- A lever that turns a servo's shaft motion into the pull of a rod. One is packed with every servo: 6,000 a year.
- Shaft: 25-tooth servo spline, 5.9 mm across the tips, standing 4.4 mm out of the case, with an M3 thread in its end for the user's own screw.
- Rods: M3 screws at 20 and 24 mm from the shaft's axis.
- Torque: 2.45 N m at stall, either way, which is 102 N at the outer rod.
- No play on the spline, also after repeated refitting.
- Top no more than 8 mm above the case.
- Outdoors, with splashes; coloured surface that must not chip.

Play is the main problem, since a plain splined hole must be loose enough to push on. This hub is slit right across and closed by two M1.6 screws, entered from opposite sides. The 6.0 mm broached hole then grips the 5.9 mm spline.

The slit ends in a 2.6 mm hole at the arm's root, which avoids a sharp notch. That is also the arm's weak section, 7.2 × 3.7 mm less the hole. Stall bends it with 102 N × 14.8 mm × 3.6 mm / 110 mm⁴ = 50 MPa, which 6061-T6 carries easily. The blank is milled and then anodised in colour.

The spline hole is 3.4 mm deep. Above it, 1.2 mm of metal lets the M3 screw pull the horn down, and its head sits in an 8.2 mm recess. The horn is 5.6 mm thick and rides 1 mm clear of the case. Full-height bosses give the rod threads 5.6 mm of length.

The model, in CadQuery:

```python
"""Horn."""

import math
import cadquery as cq

FOOT_R = 0.3
EDGE_BREAK = 0.1
SPLINE_TEETH = 25
SPLINE_D = 5.9
SPLINE_ROOT_D = 5.3
SPLINE_LAND = 0.2
SMALL_CLEAR = 1.8
HORN_HUB_D, HORN_T, HORN_W, HORN_ARM_T, HORN_BLEND_R = 14.8, 5.6, 7.2, 3.7, 5
HORN_HOLES, HORN_THREAD_D, HORN_BOSS_D, HORN_WAIST_R = (20, 24), 3, 5.6, 2.1
HORN_SINK, HORN_HOLE_D, HORN_SLIT, HORN_RELIEF = (8.2, 1), 3.1, 0.7, (9.2, 2.6)
HORN_SPLINE_H, HORN_SPLINE_PLAY = 3.4, 0.05
CLAMP_SCREW, CLAMP_X, CLAMP_Y, CLAMP_Z, CLAMP_NOTCH, CLAMP_NOTCH_R = (1.6, 8), 4.5, 3, 1.8, (4.2, 4), 0.8


def polar(radius, degrees):
    return radius * math.cos(math.radians(degrees)), radius * math.sin(math.radians(degrees))


def spline_corners(play=0):
    """The corners of the 25T spline; with play, those of the hole that takes it."""
    pitch, land = 360 / SPLINE_TEETH, math.degrees(SPLINE_LAND / SPLINE_D)
    root, tip = SPLINE_ROOT_D / 2 + play, SPLINE_D / 2 + play
    tooth = [(root, land / 2 - pitch / 2), (tip, -land), (tip, land), (root, pitch / 2 - land / 2)]
    return [polar(r, k * pitch + at) for k in range(SPLINE_TEETH) for r, at in tooth]


def horn_arm():
    base = cq.Workplane("XY", origin=(0, 0, HORN_T - HORN_ARM_T))
    slot = base.center(HORN_HOLES[-1] / 2, 0).slot2D(HORN_HOLES[-1] + HORN_W, HORN_W).extrude(HORN_ARM_T)
    return (
        base.circle(HORN_HUB_D / 2)
        .extrude(HORN_ARM_T)
        .union(slot)
        .edges("|Z")
        .edges(cq.selectors.BoxSelector((0.1, -HORN_HUB_D, 0), (HORN_HUB_D / 2, HORN_HUB_D, HORN_T)))
        .fillet(HORN_BLEND_R)
    )


def horn_boss():
    half, reach = (HORN_HOLES[1] - HORN_HOLES[0]) / 2, HORN_BOSS_D / 2 + HORN_WAIST_R
    aside = math.sqrt(reach ** 2 - half ** 2)
    touch = HORN_BOSS_D / 2 / reach
    middle = HORN_HOLES[0] + half
    x, y = half * (1 - touch), aside * touch
    return (
        cq.Workplane("XY")
        .moveTo(middle - x, y)
        .threePointArc((middle, aside - HORN_WAIST_R), (middle + x, y))
        .threePointArc((HORN_HOLES[1] + HORN_BOSS_D / 2, 0), (middle + x, -y))
        .threePointArc((middle, HORN_WAIST_R - aside), (middle - x, -y))
        .threePointArc((HORN_HOLES[0] - HORN_BOSS_D / 2, 0), (middle - x, y))
        .close()
        .extrude(HORN_T)
    )


horn = (
    cq.Workplane("XY")
    .circle(HORN_HUB_D / 2)
    .extrude(HORN_T)
    .union(horn_arm())
    .union(horn_boss())
)
horn = (
    horn.faces(">Z")
    .workplane(origin=(0, 0, HORN_T))
    .cboreHole(HORN_HOLE_D, HORN_SINK[0], HORN_SINK[1])
    .edges("%CIRCLE")
    .filter(
        lambda e: abs(e.Center().z - (HORN_T - HORN_SINK[1])) < 1e-4
        and abs(e.radius() - HORN_SINK[0] / 2) < 1e-4
    )
    .fillet(FOOT_R)
)
horn = (
    horn.faces(">Z")
    .workplane(origin=(0, 0, HORN_T))
    .pushPoints([(x, 0) for x in HORN_HOLES])
    .cskHole(HORN_THREAD_D, HORN_THREAD_D + 2 * EDGE_BREAK, 90)
)
# 25T servo spline
horn = horn.cut(cq.Workplane("XY").polyline(spline_corners(HORN_SPLINE_PLAY)).close().extrude(HORN_SPLINE_H))

# Split clamp: two screws cross the slit from opposite sides
notch = (
    cq.Workplane("XY")
    .center(CLAMP_X, -CLAMP_Y - HORN_HUB_D / 4)
    .rect(CLAMP_NOTCH[0], HORN_HUB_D / 2)
    .extrude(CLAMP_NOTCH[1])
    .edges("|Z")
    .fillet(CLAMP_NOTCH_R)
)
screw = cq.Workplane("XZ", origin=(CLAMP_X, -CLAMP_Y, CLAMP_Z))
thread = screw.circle(CLAMP_SCREW[0] / 2).extrude(-HORN_HUB_D)
clearance = screw.circle(SMALL_CLEAR / 2).extrude(-CLAMP_Y)
for tool in (notch, thread, clearance):
    horn = horn.cut(tool).cut(tool.rotate((0, 0, 0), (0, 0, 1), 180))

relief = cq.Workplane("XY").center(HORN_RELIEF[0], 0).circle(HORN_RELIEF[1] / 2).extrude(HORN_T)
slit = (
    cq.Workplane("XY")
    .box(2 * HORN_HUB_D, HORN_SLIT, HORN_T, centered=(False, True, False))
    .translate((HORN_RELIEF[0] - 2 * HORN_HUB_D, 0, 0))
)
horn = horn.cut(relief).cut(slit)

result = horn
```
